This is the front frame of a small control cabinet, on which the door closes. The cabinet's body is a folded 2 mm steel shell, 325 mm wide and 495 mm high outside, with corners of radius 4. Its left side is open and closed by a removable lid; only lips 24 mm high remain there, at top and bottom. The frame closes the shell's front edge and is welded to it along the top, the right, the bottom and the two lips; between the lips its left edge is free.

From the lower left corner, the door covers 3 to 313 mm across and 40 to 490 mm up. A foam seal, 10 mm wide and 3 mm thick, pressed to 2 mm when the door is shut, runs round the door's inside, 8 mm in from its edge, and needs a flat face. Two weld-on hinges, 10 mm in diameter, sit to the right of the door at heights of 110 and 420 mm. The latch's spindle is 50 mm from the left edge and 300 mm up; its cam reaches 34 mm to the left and pulls against the frame's rear.

The opening should be as large as this allows, for wiring and service. Dusty hall; 60 a year.

The seal decides the opening. It ends 18 mm inside the door's edge, so I start the opening at 22 mm and keep 4 mm of flat metal beyond the foam. That gives a window of 266 x 406 mm, with corners of radius 10.

Apart from one bar behind its left edge, the frame is one flat piece of laser-cut 2 mm DC01, the same thickness as the shell, so the two weld evenly. Its outline follows the shell, with corners of radius 4. Cutting it in one piece keeps the sealing face free of joints.

On the left 25 mm of frame remains. The latch cam's tip comes to 16 mm from the cabinet's edge, so it bears on 9 mm of sheet. By itself this band is too weak for the latch: 25 x 2 mm and free over the window's 406 mm, it bends 1 mm under a pull of only 11 N, and 1 mm is all that the foam is to be squeezed, so the door would not seal against dust. So a 10 mm square steel bar, 445 mm long, is stitch-welded behind the band's outer edge and welded at both ends to the shell's lips, flush outside for the lid; it makes the band over 50 times as stiff, with its twist under the cam counted, and stays 6 mm clear of the cam. On the right 34 mm remains, of which the outer 12 mm lies clear of the door and takes the 10 mm hinges. The lower band is 62 mm high and the upper one 27 mm, as the door's position leaves them.

CAD program (CadQuery, mm):

```python
"""Cabinet front.

The numbers are places in the robot that carries the cabinet. The part's own origin is the lower right corner
of its front face, seen from outside: x runs to the right, y into the cabinet, z up. The lower left corner is at x = -325.
"""

import cadquery as cq


def wider(pair, by):
    return (pair[0] - by, pair[1] + by)


PANEL = 2
CABINET_X = (-650, -325)
CABINET_Y = (-300, 260)
CABINET_Z = (160, 655)
CABINET_LIP = 24
BAR, BAR_GAP = 10, 1  # square steel bar behind the left band; each end stands so far off the shell's lip, for its weld
DOOR_X = (CABINET_X[0] + 3, CABINET_X[1] - 12)
DOOR_Z = (200, 650)
DOOR_LAP = 22
ORIGIN = (CABINET_X[1], CABINET_Y[0], CABINET_Z[0])  # where the part's origin lies in the robot


def block(x, y, z):
    """A box between pairs of places in the robot."""
    return (
        cq.Workplane("XY", origin=(x[0], y[0], z[0]))
        .box(x[1] - x[0], y[1] - y[0], z[1] - z[0], centered=False)
    )


span = (CABINET_Y[0], CABINET_Y[0] + PANEL)
opening = block(wider(DOOR_X, -DOOR_LAP), span, wider(DOOR_Z, -DOOR_LAP)).edges("|Y").fillet(10)
bar = block(
    (CABINET_X[0], CABINET_X[0] + BAR),
    (span[1], span[1] + BAR),
    wider(CABINET_Z, -CABINET_LIP - BAR_GAP),
)  # welded on; stiffens the band that the latch pulls against

front = (
    block(CABINET_X, span, CABINET_Z)
    .edges("|Y").fillet(2 * PANEL)
    .cut(opening)
    .union(bar)
)

result = front.translate((-ORIGIN[0], -ORIGIN[1], -ORIGIN[2]))
```
